Owners pull their pool robot to the side by its floating cable, which is only 9 mm thick and cuts into a wet hand. Give them something to hold. It sits on the cable at a fixed place about 1.2 m from the robot and is threaded on before the supply plug is moulded, so it needn't open. One adult hand should close round it and pull with up to 100 N along the cable. It mustn't sink the cable, snag on the pool's edge or suffer from sun and chlorinated water. One goes on each cable, 20,000 a year.

A hand needs more girth than the cable offers, and the piece must float, so I mould it in foam with a closed skin. The body is 42 mm across at its middle and 80 mm long, about the width of a palm. With both end cones it is 108 mm long and displaces roughly 115 ml, so it adds lift.

Each end is one 45° cone, from the body's 40 mm down to 12 mm over a length of 14 mm, and the body's edges are rounded to help them over the pool's rim. That leaves a step of only 1.5 mm at the cable. A shoulder with a 22 mm neck would be 6 mm shorter at each end, but the neck's square face would stand 6.5 mm proud of the cable and the shoulder would rise 7 mm in 2 mm, so both could catch on the rim. The body also narrows by 1 mm in radius from the middle to each end, which is the draft for a mould that parts round the middle.

The bore is 9 mm, the cable's own size, with no fastener. The hand's squeeze closes the foam onto the jacket, but with no difference between bore and cable, nothing else would hold it at its fixed place once the hand lets go, and a loose grip could creep along the cable. So the bore is bonded to the jacket, with a waterproof adhesive and primer suited to the jacket's foamed polyethylene. The grip is threaded just past its place, the jacket there is primed and coated, and the grip is slid back before the adhesive sets. Over the body's 80 mm alone the bond has about 2,260 mm², so 100 N loads it with only 0.04 MPa. Whether it holds 100 N when wet has to be tested, on bonded grips.

The part in build123d (millimetres):

```python
"""Cable grip."""

from build123d import *

CABLE_D = 9
GRIP_D, GRIP_L = 42, 108


def polygon(*points):
    return Face(Wire.make_polygon(points))


def turned(*points):
    """A solid of revolution about z through (radius, z) points."""
    return Solid.revolve(polygon(*[(r, 0, z) for r, z in points]), 360, Axis.Z)


r, half = GRIP_D / 2, GRIP_L / 2
with BuildPart() as part:
    # 45 degree cones lead over the pool's rim; the bore is bonded to the cable's jacket
    add(turned((CABLE_D / 2, -half), (6, -half), (r - 1, 14 - half), (r, 0), (r - 1, half - 14), (6, half), (CABLE_D / 2, half)))
    fillet(part.edges().filter_by(GeomType.CIRCLE).filter_by(lambda e: abs(e.radius - r + 1) < 0.01), 4)

result = part.part
```
